Close a greased worm gearbox and support the outer end of its output shaft. Datum: the output axis on the cover's underside; x, y in the joint, z outward, mm.

- Joint outline: radius 52, plus a flat head from x −45 to 24 up to y 88. A motor flange stands in the way behind x −48, from y 15.8 to 90.5; a dome and a rib on it reach x −45.4 between y 40 and 65. A rubber gasket, 0.5 mm thick when screwed down, lies in the joint.
- Tapped M4 holes: (47.4, 26.8), (−41.1, 35.8), (−5.7, −54.2), (−52.8, −13.6), (38.5, −38.5), (−37.5, 86), (19, 83).
- 3 mm pins: (−54.4, −3.8), (44.6, −31.3).
- Bearing stub on the axis: shank 20.05 × 8, starting at z 2.5. It brings 300 N sideways.
- The shaft's 18 mm shoulder rises to z 2.3.
- Motor terminals pass through x −35.8 to −21.8, y 71.6 to 77.4. Their cap is screwed from below at (−30, 59.5) and (−18, 59.5).

3,000 a year.

The cover is a lid and a bearing support at once. Its outline follows the joint, with lugs for screws and pins, so die-cast aluminium A380 fits the volume and the shape.

The plate is 3 mm thick. Round the axis it rises by 2 mm, and the hollow below gives the shaft's shoulder its room. A boss up to 10.5 mm holds the full 8 mm of the stub's shank. The seat is reamed to 20 mm, a press fit of 0.05 mm, and the wall round it is about 3.5 mm at the top.

The shaft's alignment depends on this seat. Seat and pin holes are therefore machined in one jig, and the pins, not the screws in their 4.5 mm holes, set the position. 

A window of 16.5 × 8.4 mm lets the cover drop over the terminals. The edge is cut back at the motor's flange.

The part in FreeCAD (millimetres):

```python
"""Gear cover."""

import math
import FreeCAD as App
import Part
from FreeCAD import Vector

CLEAR = {3: 3.4, 4: 4.5, 5: 5.5, 6: 6.6, 8: 9}  # clearance holes
CASE_R = 52
DRAFT, CORE_DRAFT = 1.5, 2
HEAD = (-45, 24, 30, 88)  # the flat head over the worm: left, right, bottom, top
FLANGE_BACK = -48
SCREW_R = 54.5
LUG_D = 10
DOWEL_D = 3
COVER_T, CROWN_R, CROWN_H, RING_R, BOSS_R, BOSS_TOP = 3, (35, 30), 2, 44, (16, 13.5), 10.5
STUB_SEAT = 20
STUB_FROM = 2.5
PAD, DIMPLE = (5, 75, 14, 10), (12.5, 65.5)
CAP_AT = (-24, 68.5)
CAP_SCREWS = [(-6, -9), (6, -9)]
COVER_WINDOW = (-36.5, -20, 70.3, 78.7)


def polar(r, angle):
    return r * math.cos(math.radians(angle)), r * math.sin(math.radians(angle))


def outline(corners):
    """A closed outline from (point, radius) corners."""
    points = [Vector(*point) for point, _ in corners]
    ends, arcs = [], []
    for i, (_, radius) in enumerate(corners):
        p = points[i]
        if not radius:
            ends.append((p, p))
            arcs.append(None)
            continue
        u = (points[i - 1] - p).normalize()
        v = (points[(i + 1) % len(points)] - p).normalize()
        half = u.getAngle(v) / 2
        reach = radius / math.tan(half)
        start, end = p + u * reach, p + v * reach
        middle = p + (u + v).normalize() * (radius / math.sin(half) - radius)
        ends.append((start, end))
        arcs.append(Part.Arc(start, middle, end).toShape())
    edges = []
    for i, arc in enumerate(arcs):
        edges.append(Part.LineSegment(ends[i - 1][1], ends[i][0]).toShape())
        if arc:
            edges.append(arc)
    return Part.Wire(edges)


def disc(r, at=(0, 0)):
    """A round land with draft."""
    return Part.makeCone(r, r - COVER_T * math.tan(math.radians(2 * DRAFT)), COVER_T, Vector(*at, 0))


def box_outline(left, right, bottom, top, r, z=0):
    return outline([((x, y, z), r) for x, y in ((left, bottom), (right, bottom), (right, top), (left, top))])


def tapered_box(left, right, bottom, top, r, height, taper, z=0):
    """A block whose sides lean inwards by taper degrees."""
    d = height * math.tan(math.radians(taper))
    base = box_outline(left, right, bottom, top, r, z)
    end = box_outline(left + d, right - d, bottom + d, top - d, r - d if r else 0, z + height)
    return Part.makeLoft([base, end], True, True)


DOWEL_ANGLES = {184: 194.5, 325: 315}  # each beside a screw
COVER_SCREWS = [*(polar(SCREW_R, a) for a in (29.5, 139, 264, *DOWEL_ANGLES.values())), (-37.5, 86), (19, 83)]
DOWELS = [polar(SCREW_R, a) for a in DOWEL_ANGLES]


def case_lands():
    """The lands that together make the face between housing and cover."""
    webs = [polar(SCREW_R - 1.5, (a + b) / 2) for a, b in DOWEL_ANGLES.items()]
    lugs = COVER_SCREWS[:-1] + DOWELS + webs  # the last screw lies within the head
    return [disc(CASE_R), tapered_box(*HEAD, 4, COVER_T, 2 * DRAFT), *(disc(LUG_D / 2, p) for p in lugs)]


def flange_relief():
    """Where cover and gasket give way to the motor flange."""
    return tapered_box(-70, FLANGE_BACK + 0.4, 15.3, 70, 0, COVER_T, -2 * DRAFT)


def cover_hollows():
    """What the core under the cover leaves hollow."""
    holes = {p: CLEAR[4] for p in COVER_SCREWS}
    holes.update({(CAP_AT[0] + x, CAP_AT[1] + y): CLEAR[3] for x, y in CAP_SCREWS})
    hollows = [
        Part.makeCone(CROWN_R[0] - 1, CROWN_R[1] - 1, STUB_FROM),
        Part.makeCone(STUB_SEAT / 2 - 0.3, STUB_SEAT / 2 - 0.6, BOSS_TOP - STUB_FROM, Vector(0, 0, STUB_FROM)),
    ]
    for at, d in holes.items():
        hollows.append(Part.makeCone(d / 2 + 0.15, d / 2, COVER_T, Vector(*at, 0)))
    hollows.append(tapered_box(*COVER_WINDOW, 1, COVER_T, CORE_DRAFT))  # the terminals pass through
    return hollows


def cover_casting():
    lands = case_lands()
    cover = lands[0].multiFuse(lands[1:]).removeSplitter()
    cover = cover.cut(flange_relief())
    top = COVER_T + CROWN_H
    profile = [((0, 1), 0), ((RING_R + 1.5, 1), 0), ((RING_R + 1.5, COVER_T), 0), ((RING_R, COVER_T + 0.5), 0),
               ((CROWN_R[0], COVER_T + 0.5), 0), ((CROWN_R[1], top), 0),
               ((BOSS_R[0], top), 1.5), ((BOSS_R[1], BOSS_TOP), 0.8), ((0, BOSS_TOP), 0)]
    crown = Part.Face(outline([((x, 0, z), r) for (x, z), r in profile])).revolve(Vector(0, 0, 0), Vector(0, 0, 1), 360)
    cover = cover.fuse(crown).removeSplitter()
    x, y, w, h = PAD
    pad = tapered_box(x - w / 2, x + w / 2, y - h / 2, y + h / 2, 1, 0.5, 15, COVER_T)
    cover = cover.fuse(pad).removeSplitter()
    cover = cover.cut(Part.makeCone(1.4, 1.7, 1.5, Vector(*DIMPLE, COVER_T - 1.5)))
    for hollow in cover_hollows():
        cover = cover.cut(hollow)
    return cover


cover = cover_casting()
cover = cover.cut(Part.makeCylinder(STUB_SEAT / 2, BOSS_TOP + 2, Vector(0, 0, -1)))
for at in DOWELS:
    cover = cover.cut(Part.makeCylinder(DOWEL_D / 2, COVER_T + 2, Vector(*at, -1)))

result = cover.removeSplitter()
Part.show(result)
```
